We need a lid for the dry side of a welding robot's elbow. Behind it are two servomotors and the arm's wiring, and a dealer takes it off to reach them.

Measure from the elbow's axis (x forward, z up), with y outward from the arm's mid-plane. The aluminium housing ends in a flat face at y = 100. Its outline there is a row of tangent circles (x, z, radius): (0, 0, 105.4), (−114, −22, 23.4), (−84, −104, 57.4), (−16.4, −93.1, 70.4), (82, −22, 19.4), (98, 86, 19.4). The lid should sit flush with it. Only at the front, from z = −5 to 77, does the housing's flange run on past this outline, to x = 120, and leave a ledge. The face has six M6 holes, tapped 12 mm deep, at even steps 6.4 mm inside the outline, one of them at (−38, 91.5), each placed to the nearest half millimetre.

The larger motor stands at (−72.4, −93.1) and its round back, 56 mm across, reaches y = 110. Its plug box, above that back, reaches y = 109, so both stick out of the housing. The smaller motor lies along x, and its plug box reaches y = 104 between x = −37 and −20 and z = 17 and 47. The lid carries no load but gets knocks, spatter and dust; IP40. Volume is 400 a year.

Because the larger motor stands 10 mm proud of the joint, a flat plate won't do. The lid is a shallow hood. Sand casting in A356 gives the curved outline and the depth in one piece, takes knocks and spatter, and needs only a pattern at this volume.

Its main top is at y = 120 with 5 mm walls, so the inside lies at 115 and clears the larger motor by 5 mm. A flat panel, with sides that lean 15°, rises to y = 134 over part of the top. Its inside lies at 129, 25 mm over the smaller motor's plug box. The sides have 1.5° of draft and start on the housing's outline. The outer edge is rounded by 10 mm and the inner one by 5, which keeps the wall even round the corner.

Six M6 screws hold it. Each has a boss that runs into the side wall, and its head sits in a 10 mm deep pocket, out of the way of clamps. That leaves 10 mm of metal under the head. The pocket is 19 mm across and its middle only 6 mm from the lid's side, so it is open there. Only the joint face and the screw holes are machined.

The model, in FreeCAD:

```python
"""Elbow cover."""

import math
import FreeCAD as App
import Part
from FreeCAD import Vector


def polar(radius, angle, about=(0, 0)):
    return (about[0] + radius * math.cos(math.radians(angle)), about[1] + radius * math.sin(math.radians(angle)))


def grown(corners, by):
    return [(u, v, r + by) for u, v, r in corners]


def heading(a, b):
    return math.degrees(math.atan2(b[1] - a[1], b[0] - a[0]))


def wraps(corners):
    """For each circle of an outline: the angle at which the outline meets it, and how far it runs round it."""
    normals = [heading(a, b) - math.degrees(math.acos((a[2] - b[2]) / math.dist(a[:2], b[:2]))) for a, b in zip(corners, corners[1:] + corners[:1])]
    return [(normals[k - 1], (n - normals[k - 1]) % 360 - 360 * (corners[k][2] < 0)) for k, n in enumerate(normals)]


def spaced(corners, inset, count, shift=0.0):
    """Places at even steps round an outline, inset from it."""
    corners = grown(corners, -inset)
    path = [polar(c[2], start + sweep * k / 40, c) for c, (start, sweep) in zip(corners, wraps(corners)) for k in range(41)]
    legs = list(zip(path, path[1:] + path[:1]))
    step = sum(math.dist(*leg) for leg in legs) / count
    places, ahead = [], shift * step
    for a, b in legs:
        while ahead < math.dist(a, b) and len(places) < count:
            places.append(tuple(round(2 * c) / 2 for c in polar(ahead, heading(a, b), a)))
            ahead += step
        ahead -= math.dist(a, b)
    return places


def centres(a, b):
    return a[0] * (a[1] + b[1]) / 2


DRAFT = 1.5
CLEAR = {3: 3.4, 4: 4.5, 5: 5.5, 6: 6.6, 8: 9, 10: 11, 12: 13.5, 16: 17.5}
ELBOW_WHEEL = (1.5, 112)  # module, teeth
SMALL_PINION = (1.5, 14)
SHAFT_3 = polar(centres(ELBOW_WHEEL, SMALL_PINION), 260)
COVER_WALL = 5
ELBOW_SIDE = [(0, 0, 108), (-114, -22, 26), (-84, -104, 60), (*SHAFT_3, 73), (82, -22, 22), (98, 86, 22)]
ELBOW_COVER_JOINT = 100
ELBOW_COVER_BOLTS = spaced(ELBOW_SIDE, 9, 6, 0.28)
ELBOW_COVER_TOP, ELBOW_COVER_CREST = 120, 134
ELBOW_COVER_PANEL = [(-62, 48, 14), (-62, -40, 14), (-4, -62, -8), (20, -104, 14), (62, -12, 14), (78, 70, 14)]
ELBOW_HOOD = (grown(ELBOW_SIDE, -2.5), ELBOW_COVER_JOINT, ELBOW_COVER_TOP, 10)


def spot(level, at):
    return Vector(at[0], level, at[1])


def corner_arcs(corners, level):
    """Start, middle and end of the arc at each corner of an outline."""
    return [[spot(level, polar(c[2], start + sweep * f, c)) for f in (0, 0.5, 1)] for c, (start, sweep) in zip(corners, wraps(corners))]


def outline(arcs):
    edges = []
    for before, arc in zip(arcs[-1:] + arcs, arcs):
        edges.append(Part.LineSegment(before[2], arc[0]).toShape())
        edges.append(Part.Arc(*arc).toShape())
    return Part.Face(Part.Wire(edges))


def prism(corners, start, end, draft, edge=0):
    """An outline extruded along Y, with draft, and with its far edge rounded."""
    inset = abs(end - start) * math.tan(math.radians(draft))
    near = corner_arcs(corners, start)
    far = corner_arcs(grown(corners, -inset), end)
    faces = [outline(near), outline(far)]
    for k, (corner, (_, sweep)) in enumerate(zip(corners, wraps(corners))):
        # flat flank up to the corner, then the cone round it
        flank = [near[k - 1][2], near[k][0], far[k][0], far[k - 1][2]]
        faces.append(Part.Face(Part.makePolygon(flank + flank[:1])))
        faces.append(Part.makeLine(near[k][0], far[k][0]).revolve(spot(start, corner), Vector(0, -1, 0), sweep))
    solid = Part.Solid(Part.Shell(faces))
    if solid.Volume < 0:
        solid.reverse()
    if edge:
        solid = solid.makeFillet(edge, [e for e in solid.Edges if abs(e.CenterOfMass.y - end) < 1e-4])
    return solid


def hood(corners, joint, top, edge):
    """The outside of a cast cover that is open toward -Y."""
    return prism(corners, joint - 2, top, DRAFT, edge)


def hood_room(corners, joint, top, edge, bolts, boss, wall=COVER_WALL):
    """Its inside, with a boss for each screw that runs into the wall."""
    room = prism(grown(corners, -wall), joint - 2, top - wall, DRAFT, edge - wall)
    for at in bolts:
        rim = min(spaced(corners, 0, 300), key=lambda p: math.dist(p, at))
        room = room.cut(prism([(*at, boss), (*rim, boss)], top, joint - 2, DRAFT))
    return room


def elbow_cover_body():
    panel = prism(ELBOW_COVER_PANEL, ELBOW_COVER_TOP - 1, ELBOW_COVER_CREST, 15, 5)
    return hood(*ELBOW_HOOD).fuse(panel).removeSplitter()


def elbow_cover_room():
    room = hood_room(*ELBOW_HOOD, ELBOW_COVER_BOLTS, 13.5)
    panel = prism(grown(ELBOW_COVER_PANEL, -4), ELBOW_COVER_TOP - COVER_WALL - 1, ELBOW_COVER_CREST - COVER_WALL, 15, 2)
    return room.fuse(panel).removeSplitter()


cover = elbow_cover_body().cut(elbow_cover_room())

# joint face
cover = cover.cut(Part.makeBox(400, 10, 400, Vector(-200, ELBOW_COVER_JOINT - 10, -200)))

# screw holes, and recesses for the screw heads
for at in ELBOW_COVER_BOLTS:
    drill = Part.makeCylinder(CLEAR[6] / 2, 11, spot(ELBOW_COVER_JOINT, at), Vector(0, 1, 0))
    recess = Part.makeCylinder(19 / 2, 10, spot(ELBOW_COVER_TOP, at), Vector(0, -1, 0))
    cover = cover.cut(drill).cut(recess)

result = cover.removeSplitter()
Part.show(result)
```
